This piece is the fixed side of a powered prosthetic wrist. Stations are in mm toward the elbow.

- Holds a bearing's outer ring, 41 mm, from −0.6 to 4.4; its turning parts lie inside 36 mm diameter.
- Behind it, holds a 44 mm hardened sleeve (4.4 to 14) that also backs the bearing, and a 43.98 mm motor plate (14 to 19.5).
- Three countersunk M1.6 screws enter the plate at 12, 132 and 252 degrees, station 16.5.
- A forearm shell of 47 mm bore closes round it from 4 to 20. Its M3 screws pass into the plate at 72, 192 and 312 degrees, same station. No head may stand out.
- A flange turns in front: floor at −3.2, recess 44.8 mm wide, rear face at 2.0.
- The flange's 2 mm pin, at radius 20.5 and reaching to −1.7, must stop 90 degrees each side of 20 degrees.
- Loads: 1.5 N m about the axis; 1 kg held 150 mm ahead.
- Ten a year, used dry.

Bearing, sleeve and plate must share one axis, so I turn the ring from 6061 aluminium and bore all three seats in one chucking. The bearing seat is 41.03 mm and the rear bore 44.03 mm, which leaves a film's room for retaining compound.

A front lip of 37.5 mm bore stops the bearing. The step between the seats lies at 4.2, 0.2 mm short of the bearing's rear face, so the sleeve presses on the bearing and not on the step.

Between the 44 mm bore and the 47 mm shell a wall of 1.5 mm remains. That is enough for the small countersinks. A DIN 965 head of M1.6 is trimmed to 3 mm at its edge, but it is 0.96 mm high, so its 90 degree cone would run out to 1.6 + 2 × 0.96 = 3.52 mm at the top; in a countersink of 3.2 mm it would stand 0.16 mm out and hold the shell off. I therefore make the three countersinks 3.7 mm wide: the heads lie 0.09 mm below the surface, and 0.5 mm of straight hole remains under the cone.

Nose and collar keep 0.4 mm from the turning flange. The stop is a relief 1.4 mm deep, milled across the nose; its two ends meet the pin. The pin's tip clears the floor by 0.3 mm, and 0.8 mm of lip remains behind it.

The part in CadQuery (millimetres):

```python
"""Wrist ring."""

import math
import cadquery as cq

ROLL = 20  # of the hand at the wrist, thumb side up
WRIST_RANGE = 90  # each way
BOND_PLAY = 0.03  # for retaining compound
LEAD_IN = 0.3
CLEAR = {1.6: 1.8, 2: 2.4, 2.5: 2.9, 3: 3.4}


def polar(radius, degrees):
    return radius * math.cos(math.radians(degrees)), radius * math.sin(math.radians(degrees))


RING_D, RING_REAR, RING_FACE, RING_LIP = 47, 20, 2.4, (51, 4)
RING_HOLE_X, RING_HOLES = 16.5, tuple(range(12, 360, 60))
PLATE_SCREWS, SOCKET_SCREWS = RING_HOLES[::2], RING_HOLES[1::2]  # the forearm shell closes round the ring in two halves; its three M3 pass the ring and go into the motor plate
PLATE_SCREW, PLATE_SCREW_SEAT, SOCKET_HOLE = (1.6, 4, 3.52), 23.41, 3.2  # DIN 965: thread, length, and the head's cone run out to its top, past the trimmed edge of 3
WRIST_BEARING, BEARING_X, BEARING_SHOULDERS = (30, 41, 5), -0.6, (33, 37.5)  # crossed rollers, 37 N m of static moment
RING_NOSE, RING_FRONT, RING_STEP = 44, -2.8, 4.2
LINER_D = 44
DOWEL, STOP_CIRCLE, STOP_ANGLE, STOP_WIDTH, STOP_DEPTH = (2, 6), 20.5, 0, 3.8, 1.4


def turned(*profile):
    """Revolves a closed profile of (diameter, z) about z."""
    return cq.Workplane("XZ").polyline([(d / 2, z) for d, z in profile]).close().revolve(360, (0, 0, 0), (0, 1, 0))


def arc_slot(circle, angle, sweep, width):
    inner, outer = circle - width / 2, circle + width / 2
    start, end = angle - sweep, angle + sweep
    return (
        cq.Workplane("XY", origin=(0, 0, RING_FRONT))
        .moveTo(*polar(outer, start))
        .threePointArc(polar(outer, angle), polar(outer, end))
        .tangentArcPoint(polar(inner, end), relative=False)
        .threePointArc(polar(inner, angle), polar(inner, start))
        .tangentArcPoint(polar(outer, start), relative=False)
        .close()
    )


def pin_profile(d, z0, z1, edge=LEAD_IN):
    return [(d - 2 * edge, z0), (d, z0 + edge), (d, z1 - edge), (d - 2 * edge, z1)]


def hollow(outside, inside):
    return [*outside, *inside[::-1]]


RING_PROFILE = (
    [(RING_NOSE - 2 * LEAD_IN, RING_FRONT), (RING_NOSE, RING_FRONT + LEAD_IN), (RING_NOSE, RING_FACE), *pin_profile(RING_LIP[0], RING_FACE, RING_LIP[1]), (RING_D, RING_LIP[1]), *pin_profile(RING_D, 0, RING_REAR)[2:]],
    [
        (BEARING_SHOULDERS[1], RING_FRONT), (BEARING_SHOULDERS[1], BEARING_X), (WRIST_BEARING[1] + BOND_PLAY, BEARING_X), (WRIST_BEARING[1] + BOND_PLAY, RING_STEP - LEAD_IN),
        (WRIST_BEARING[1] + 2 * LEAD_IN, RING_STEP), (LINER_D + BOND_PLAY, RING_STEP), (LINER_D + BOND_PLAY, RING_REAR - LEAD_IN), (LINER_D + 2 * LEAD_IN, RING_REAR),
    ],
)
PLATE_SCREW_SINK = PLATE_SCREW[2] + RING_D - 2 * PLATE_SCREW_SEAT


def radial(angle, radius, z):
    """A workplane at a point on a round piece, facing away from the axis."""
    return cq.Workplane(cq.Plane(origin=(*polar(radius, angle), z), xDir=(0, 0, 1), normal=(*polar(1, angle), 0)))


def stop_slot():
    """A relief right across the ring's nose, whose ends meet the stop pin."""
    return arc_slot(STOP_CIRCLE, STOP_ANGLE + ROLL, WRIST_RANGE - math.degrees((STOP_WIDTH - DOWEL[0]) / 2 / STOP_CIRCLE), STOP_WIDTH)


ring = turned(*hollow(*RING_PROFILE))
ring = ring.cut(stop_slot().extrude(STOP_DEPTH))
for angle in SOCKET_SCREWS:
    ring = ring.copyWorkplane(radial(angle, RING_D / 2, RING_HOLE_X)).hole(SOCKET_HOLE, 3)
for angle in PLATE_SCREWS:
    ring = ring.copyWorkplane(radial(angle, RING_D / 2, RING_HOLE_X)).cskHole(CLEAR[PLATE_SCREW[0]], PLATE_SCREW_SINK, 90, 3)

result = ring
```
